When a floating table top sinks, a lever presses the plunger of a levelling valve. This part sits on the plunger's upper end, takes the lever's push and lets the vented air out. Heights are from the plunger's shoulder.

- Plunger: stainless steel, 4.95 mm diameter up to the shoulder. Above it is an M4 × 0.5 peg, 4 mm long. A 1.4 mm vent bore runs out through the peg's end.
- Travel: 3.5 mm down, until this part meets the floor of a 10.5 mm pocket, 1.5 mm deep, in the valve's bonnet. That contact is the stop.
- The lever passes between this part and a fixed lip at 10.5 mm, measured with the plunger up. It must not block the vent.
- Push: about 25 N at the end of travel.
- It must come off, because the plunger's seal is changed by drawing the plunger out downward.
- Indoors, wiped with diluted alcohol.
- 900 a year.

The lever covers the top, so the air has to leave at the side. The hole inside is 6.4 mm deep and the peg fills only 4 mm of it. From the space that remains, a 1.4 mm cross hole leads out. It is as wide as the plunger's bore, so it adds no narrower point. With the button fully down, its lower edge is still 3.4 mm above the bonnet, so the vent stays open.

The diameter of 10 mm gives the lever a broad face and enters the 10.5 mm pocket with 0.25 mm all round. The height of 8 mm leaves 2.5 mm under the lip for the lever.

An M4 × 0.5 thread lets the button unscrew. The push goes through the plunger's shoulder and not the thread: 25 N on about 6.7 mm² is under 4 MPa.

At that stress brass is ample. The button is turned from bar and cross-drilled in a jig, then tumbled to take off burrs.

The model, in OpenSCAD:

```openscad
// Button.

$fn = 96;

eps = 0.01;

EDGE = 0.5;
BUTTON_D = 10;
BUTTON_H = 8;
BUTTON_TAP_DEPTH = 4.8;
BUTTON_DEPTH = 6.4;
PEG_THREAD = 4;
PEG_PITCH = 0.5;
EXHAUST_D = 1.4;
EXHAUST_Z = 5.6;

// A cylinder with a chamfered top rim.
module chamfered_cylinder(d, h, edge) {
    rotate_extrude()
        polygon([
            [0, 0],
            [d / 2, 0],
            [d / 2, h - edge],
            [d / 2 - edge, h],
            [0, h]
        ]);
}

module button() {  // unscrews, so that the stem seal can be renewed
    difference() {
        chamfered_cylinder(BUTTON_D, BUTTON_H, EDGE);

        translate([0, 0, -eps])
            cylinder(d = PEG_THREAD - PEG_PITCH, h = BUTTON_DEPTH + eps);
        translate([0, 0, -eps])
            cylinder(d = PEG_THREAD, h = BUTTON_TAP_DEPTH + eps);

        translate([0, 0, EXHAUST_Z])
            rotate([-90, 0, 0])
                cylinder(d = EXHAUST_D, h = BUTTON_D / 2 + eps);  // exhaust
    }
}

button();
```
